- Carries one motor of a small quadcopter. Four identical arms meet at the centre at right angles and should hold one another's angle.
- Datum: centre of the aircraft, measured along the arm.
- Clamped between two flat plates out to about 22 mm, by M2 screws at 11.5 and 18.5 mm.
- Motor axis at 71 mm: four M2 screws on a 9 mm circle, at 45 degrees to the arm. The shaft's end needs a 4.2 mm clear hole. The motor's turning bell is 14 mm across.
- A light strip 5.6 mm wide lies on top from 22 to 59 mm.
- Thrust up to 2.6 N upward at the motor; propeller air blows down on the arm.
- Takes hard knocks in most crashes.
- 20,000 a year.

I rout it from 3 mm phenolic laminate; in 2 mm it would bend over three times as far.

The shank is 5.8 mm wide: just enough for the light strip, and little in the way of the air. The root widens to 7 mm for the screws. At the outer hole 4.8 mm of width remains, and the thrust gives 2.6 × 52.5 / (4.8 × 3² / 6) = 19 MPa there, well under the laminate's roughly 100 MPa. It does bend, by about 1 mm at that thrust.

The inner end is stepped by half its width. Each arm's tongue lies against its neighbour's shoulder with 0.05 mm of play, so four alike close into a pinwheel and hold their angles.

At the tip, a pad 13.2 mm wide takes the motor's foot. Two horns run on to about 80 mm, some 2 mm past the bell, so the ground meets them before the bell.

The model, in build123d:

```python
"""Arm. The four roots are stepped and lock into one another like a pinwheel, which clocks the arms and shares a crash."""

import math
from build123d import *

M2_CLEAR = 2.2
ARM_T = 3
MOTOR_R = 142 / 2
ARM_W, ROOT_W, ROOT_L, PAD_D, HORN_L, NOTCH_L = 5.8, 7, 21, 13.2, 10.5, 4.2
ARM_SCREW_R, ROOT_PLAY = (11.5, 18.5), 0.05  # the inner and the outer screw, and the play between the interlocking roots
FOOT_PCD, SHAFT_CLEAR = 9, 4.2  # 11xx motor foot: 4 x M2 on a 9 mm circle


def turned(x, y, angle):
    a = math.radians(angle)
    return x * math.cos(a) - y * math.sin(a), x * math.sin(a) + y * math.cos(a)


def whole(half):
    """The corners of a half outline, and their mirror images about the x axis."""
    return [*half, *[(x, -y, r) for x, y, r in reversed(half) if y]]


def outline(corners, plane=Plane.XY):
    """A face inside corners (x, y, radius)."""
    with BuildSketch(plane) as sketch:
        Polygon(*[(x, y) for x, y, _ in corners], align=None)
        for x, y, r in corners:
            if r:
                fillet(sketch.vertices().sort_by_distance((x, y, 0))[0], r)
    return sketch.sketch


FOOT_SCREWS = [turned(FOOT_PCD / 2, 0, angle) for angle in (45, 135, 225, 315)]

pad, root, shank = PAD_D / 2, ROOT_W / 2, ARM_W / 2
step = [(ROOT_PLAY, -root, 1.3), (ROOT_PLAY, 0, 0.5), (root + ROOT_PLAY, 0, 1.1), (root + ROOT_PLAY, root, 0.5)]
half = [(ROOT_L, root, 8), (ROOT_L + 3, shank, 8), (MOTOR_R - pad - 0.5, shank, 2), (MOTOR_R - pad + 2, pad, 5),
        (MOTOR_R + HORN_L, pad, 1.2), (MOTOR_R + NOTCH_L, 0, 1.5)]
with BuildPart() as arm:
    extrude(outline([*step, *whole(half)]), ARM_T, dir=(0, 0, 1))
    with Locations(*[(r, 0) for r in ARM_SCREW_R], *[(MOTOR_R + x, y) for x, y in FOOT_SCREWS]):
        Hole(M2_CLEAR / 2)
    with Locations((MOTOR_R, 0)):
        Hole(SHAFT_CLEAR / 2)

result = arm.part
```
